- Carries the upper rotor of a toy helicopter when it is not lifting, and stays with the shaft when lift raises it.
- Datum: the top face of the nylon foot bush, 4 mm across with a 1.5 mm bore.
- The shaft is plain stainless steel, 1.4 mm, and passes through on the axis.
- A gear wheel's hub, 3.8 mm across, has its underside 2.7 mm above the datum and rests on this piece.
- Free radius round the shaft: 8 mm.
- Turns with the shaft at up to 4,300 rpm, so nothing may stand out.
- A hard landing presses down with 0.75 N, twenty times the rotor's weight.
- It must be set in place, and released again, with a hand tool.
- 200,000 a year.

A ring with a set screw holds on a plain shaft and comes off again. Brass C360 turns and taps cleanly at this size, and its end face runs well on nylon.

The ring is 2.6 mm long, 0.1 mm less than the space between bush and hub, so the shaft is not clamped endways. The landing load passes straight from hub to bush through the ring; the screw only keeps the ring in place.

The bore is 1.5 mm. The diameter follows from the screw: an M1.6 x 2 standing on the shaft ends at 0.7 + 2 = 2.7 mm from the axis, so a 5.4 mm ring leaves it flush. That gives 1.95 mm of wall for the thread. The hole is tapped right through, so either side can take the screw, and 0.5 mm of brass remains above and below it. The outer edge of one face has a 0.15 mm chamfer.

The part in CadQuery (millimetres):

```python
"""Collar. The origin lies on the axis at mid-length, 1.4 mm above the foot bush's top face with the ring against the hub; z points up to the hub.
The heights in the constants count from the ground, with the bush's top face at 13.4."""

import cadquery as cq

FINE_LEAD_IN = 0.15
WHEEL_FACE = 1.2
LOWER_WHEEL_Z = 17
LOWER_WHEEL_HUB = (16.1, LOWER_WHEEL_Z + WHEEL_FACE)
SHAFT_RUN = 1.5
COLLAR_D, COLLAR_Z, SET_SCREW = 5.4, (13.5, LOWER_WHEEL_HUB[0]), (1.6, 2)

collar = (
    cq.Workplane("XY")
    .cylinder(COLLAR_Z[1] - COLLAR_Z[0], COLLAR_D / 2)
    .faces(">Z")
    .edges()
    .chamfer(FINE_LEAD_IN)
    .faces(">Z")
    .workplane()
    .hole(SHAFT_RUN)
)
set_screw = cq.Workplane("YZ").circle(SET_SCREW[0] / 2).extrude(COLLAR_D, both=True)
collar = collar.cut(set_screw)  # tapped right through

result = collar
```
